At the corners of a 5.3 kg pool robot, rollers meet the wall first, turn freely along it and must not scratch tiles or liner; a head-on knock puts 120 N on one of them. Each turns on an upright plastic post, 6 mm across for the first 4.8 mm from its lower end and 10 mm above that, under a bracket whose underside is 16.8 mm above the post's end and whose edge runs 17 mm round the post; a screw with a 9 mm collar and a head 2.4 mm high closes the post from below. They work at the waterline in chlorine and sun, the maker can't mould two materials together, and 160,000 are needed a year.

A hard wheel would mark the wall, and a soft tread on a hard core needs two-shot moulding or another piece. The whole roller is therefore TPU, which is soft enough for the wall and slides on the post without a bearing.

It is 37 mm across, so it stands 1.5 mm proud of the bracket's edge and touches first. The bore follows the post's step with 0.3 mm of play all round, enough for grit and water to pass. A recess below takes the screw's collar and head, so no metal can reach the wall.

A deep groove from above leaves a hub, a floor and a tread of about 2 mm each, and lets the tread give under a knock. The moulding is even but for one place: where the bore narrows to the post's thin end, the hub is 4.2 mm thick for 4 mm of its height. That ring cools last, so it sets the moulding time and may sink, though out of the wall's reach. The wide bore should therefore run 2 mm further down, to z = 49.5: that leaves a hub of 2.2 mm and a ledge 2 mm high, which still rests on the screw's collar. Diamonds 0.45 mm deep round the tread grip the wall, so the roller turns and doesn't slide. They are shallow enough for the soft piece to strip out of the mould without slides.

CAD program (FreeCAD, mm):

```python
"""Roller, about its post's axis. z points up from the robot's keels; the post's lower end is at z = 47.2."""

import math
import FreeCAD as App
import Part
from FreeCAD import Vector

THIN = 2
GAP = 0.3
ROLLER_D = 37
ROLLER_Z = (44, 63.5)
ROLLER_WEB = 47.5
KNURLS, KNURL_DEPTH, KNURL_TOP = 24, 0.45, 58
POST_D = 6
POST_ROOT_D = 10
POST_STEP = 52


def polygon(points):
    """A flat face with these corners."""
    return Part.Face(Part.makePolygon(points + points[:1]))


def revolved(*profile):
    """A profile of (radius, z) points, turned about the z axis."""
    face = polygon([Vector(x, 0, z) for x, z in profile])
    return face.revolve(Vector(0, 0, 0), Vector(0, 0, 1), 360)


def knurled_band(z0, z1, rows=4):
    """A ring of diamonds."""
    def at(i, j):
        r, a = ROLLER_D / 2 - KNURL_DEPTH * ((i + j) % 2), math.pi * (i % (2 * KNURLS)) / KNURLS
        return Vector(r * math.cos(a), r * math.sin(a), z0 + (z1 - z0) * j / rows)
    facets = [[at(i, j) for i in range(2 * KNURLS)] for j in (0, rows)]
    for i in range(2 * KNURLS):
        for j in range(rows):
            a, b, c, d = at(i, j), at(i + 1, j), at(i + 1, j + 1), at(i, j + 1)
            facets += [[a, b, c], [a, c, d]] if (i + j) % 2 else [[a, b, d], [b, c, d]]
    return Part.Solid(Part.Shell([polygon(points) for points in facets]))


(z0, z1), r, step = ROLLER_Z, ROLLER_D / 2 - KNURL_DEPTH - 0.15, POST_STEP - 0.5
tip, root = POST_D / 2 + GAP, POST_ROOT_D / 2 + GAP

body = revolved((0, z0), (r - 0.8, z0), (r, z0 + 0.8), (r, z1 - 1), (r - 1, z1), (0, z1))
part = knurled_band(z0 + 0.8, KNURL_TOP).fuse(body).removeSplitter()

bore = revolved((0, z0), (5.2, z0), (5, ROLLER_WEB), (tip, ROLLER_WEB), (tip + 0.05, step), (root, step), (root + 0.15, z1), (0, z1))
groove = revolved((root + THIN + 0.3, z0 + THIN), (r - 2.3, z0 + THIN), (r - THIN, z1), (root + THIN, z1))

result = part.cut(bore).cut(groove)
Part.show(result)
```
